This is the housing of an oil-filled electric thruster for 500 m of sea water. The oil stays 0.5 bar above the sea. All positions are measured back from the nose face.

- Shaft seal: 24 mm outside, 7 mm long, flush with the nose.
- Bearing: 28 × 8 mm, from 40 to 48 mm. It takes 100 N of thrust both ways.
- A 15.6 mm circlip goes onto the shaft ahead of that bearing, from the nose.
- Stator: 64 mm across, from 68 to 118 mm, glued in. Its 56 mm windings stand out 8 mm at each end.
- Tail cap: seats at 150 mm, with a 64 mm spigot 16 mm long, an O-ring, and four M3 screws on a 70 mm circle. It carries the shaft's rear bearing.
- Nose fittings: four M4 screws on a 37 mm circle.
- Straps and saddle: need a 76.2 mm cylinder from 40 to 150 mm.
- Thirty-five a year.

Balanced oil means the wall carries only 0.5 bar, so alignment and threads decide the shape. I turn it from 6061-T6 bar, then anodise and paint it. Aluminium also carries the stator's heat to the sea.

Stator bore, bearing seat, circlip groove and cap bore are cut from the tail in one chucking, which keeps rotor and stator concentric. The 64 mm bore leaves a 6.1 mm wall, with about 1.5 mm of metal on each side of the M3 threads.

A shoulder at 68 mm locates the stator. A 60 mm bore beyond it clears the windings. The bearing sits between a shoulder at 40 mm and a 29.4 mm groove for a bore circlip, so thrust is held both ways. A 21 mm passage lets the shaft's circlip through from the nose.

Outside, the can tapers from 76.2 to 50 mm toward the propeller, which eases the flow. A small taper at the tail mouth leads in the O-ring.

CAD program (build123d, mm):

```python
"""Motor can. z = 0 is the nose face, and the can runs back toward -z."""

from collections import namedtuple
from math import cos, hypot, radians, sin
from build123d import *

Z = Vector(0, 0, 1)
O = Vector(0, 0, 0)
N7 = 0.004
Clip = namedtuple("Clip", "groove_d groove_w t")
CAN_D, CAN_BORE, CAN_L, CAN_NOSE_D, CAN_CONE = 76.2, 64, 150, 50, 40
CAN_PCD = 70
DUCT_PCD = 37
GROOVE_W, GROOVE_DEPTH = 2.65, 1.55  # radial seat of a 2 mm O-ring
STATOR_Z = -118
STATOR_L = 50
NOSE_BEARING_Z = -48
BORE_CLIP = Clip(29.4, 1.3, 1.2)
CLIP_LAND, CLIP_WAY_D = 4, 21  # the seat's length behind that bearing, and the way to its shaft's clip
PITCH = {2: 0.4, 2.5: 0.45, 3: 0.5, 4: 0.7, 5: 0.8, 6: 1, 8: 1.25, 10: 1.5, 12: 1.75}
Bore = namedtuple("Bore", "at along d depth size thread pitch sink counter ream", defaults=(0, 0, 0, 0, None, False))


def plain(at, along, d, depth, **more):
    """A drilled hole; depth is that of its full diameter."""
    return Bore(Vector(at), Vector(along).normalized(), d, depth, **more)


def tapped(at, along, size, thread, pitch=None):
    """A tapped hole, drilled three pitches deeper than its thread."""
    pitch = pitch or PITCH[size]
    return plain(at, along, round(size - pitch + 0.01, 1), thread + 3 * pitch, size=size, thread=thread, pitch=pitch)


def polar(r, angle, z=None):
    xy = (r * cos(radians(angle)), r * sin(radians(angle)))
    return xy if z is None else (*xy, z)


def circle_of(pcd, count, z, start=45):
    return [polar(pcd / 2, start + k * 360 / count, z) for k in range(count)]


def at(origin=O, z=Z, x=None):
    """A place: its origin, its z axis and, where it matters, its x axis."""
    return Location(Plane(Vector(origin), x_dir=x, z_dir=z))


def chamfered(points):
    """The corners of an outline; a third number chamfers that corner."""
    out = []
    for before, p, after in zip(points[-1:] + points[:-1], points, points[1:] + points[:1]):
        if len(p) == 2:
            out.append(p)
            continue
        for q in (before, after):
            share = p[2] / hypot(q[0] - p[0], q[1] - p[1])
            out.append((p[0] + (q[0] - p[0]) * share, p[1] + (q[1] - p[1]) * share))
    return out


def outline(points, plane=Plane.XY, radius=0):
    """A closed sketch through the points, with rounded corners if a radius is given."""
    points = chamfered(list(points))
    if sum(a[0] * b[1] - a[1] * b[0] for a, b in zip(points, points[1:] + points[:1])) < 0:
        points.reverse()
    with BuildSketch(plane) as sketch:
        Polygon(*points, align=None)
        if radius:
            fillet(sketch.vertices(), radius)
    return sketch.sketch


def turn(*points, mode=Mode.ADD):
    """Revolves a half section of (radius, z) about z."""
    revolve(outline(points, Plane.XZ), Axis.Z, mode=mode)


def groove(r, z, width=GROOVE_W, depth=GROOVE_DEPTH):
    """The corners of a groove about z in a wall of radius r, going up; a negative depth cuts outward, into a bore."""
    return [(r, z - width / 2), (r - depth, z - width / 2), (r - depth, z + width / 2), (r, z + width / 2)]


def drill(bores):
    """Cuts the holes, each with its drill point, thread, countersink and counterbore."""
    cutters = []
    for b in bores:
        side = [(b.d / 2, -b.depth), (0, -b.depth - 0.3 * b.d)]
        if b.size:
            side = [(b.size / 2, 0), (b.size / 2, -b.thread), (b.d / 2, -b.thread), *side]
        elif b.sink:
            side = [(b.sink / 2, 0), (b.d / 2, (b.d - b.sink) / 2), *side]
        elif b.counter:
            side = [(b.counter[0] / 2, 0), (b.counter[0] / 2, -b.counter[1]), (b.d / 2, -b.counter[1]), *side]
        else:
            side = [(b.d / 2, 0), *side]
        half = Face(Wire.make_polygon([(r, 0, z) for r, z in [(0, 0), *side]]))
        cutters.append(Solid.revolve(half, 360, Axis.Z).moved(at(b.at, -b.along)))
    add(cutters, mode=Mode.SUBTRACT)


TAIL_Z = -CAN_L
CAN_TAIL_HOLES = [tapped(p, Z, 3, 8) for p in circle_of(CAN_PCD, 4, TAIL_Z)]
CAN_NOSE_HOLES = [tapped(p, -Z, 4, 9) for p in circle_of(DUCT_PCD, 4, 0)]


def can_outside():
    return [(CAN_BORE / 2, TAIL_Z + 2), (CAN_BORE / 2 + 0.6, TAIL_Z), (CAN_D / 2, TAIL_Z, 0.5), (CAN_D / 2, -CAN_CONE), (CAN_NOSE_D / 2, -4), (CAN_NOSE_D / 2, 0, 0.5)]


shoulder, way, seat, r, mouth = STATOR_Z + STATOR_L, CLIP_WAY_D / 2, NOSE_BEARING_Z + 8, 14 - N7, NOSE_BEARING_Z - CLIP_LAND
clip = groove(r, NOSE_BEARING_Z - BORE_CLIP.groove_w / 2, BORE_CLIP.groove_w, r - BORE_CLIP.groove_d / 2)
with BuildPart() as part:
    turn(*can_outside(), (12, 0, 0.5), (12, -7), (way, -7), (way, seat + 2), (12, seat + 2), (12, seat), (r, seat), *reversed(clip), (r, mouth, 0.5), (30, mouth), (30, shoulder),
         (CAN_BORE / 2, shoulder))
    drill(CAN_TAIL_HOLES + CAN_NOSE_HOLES)

result = part.part
```
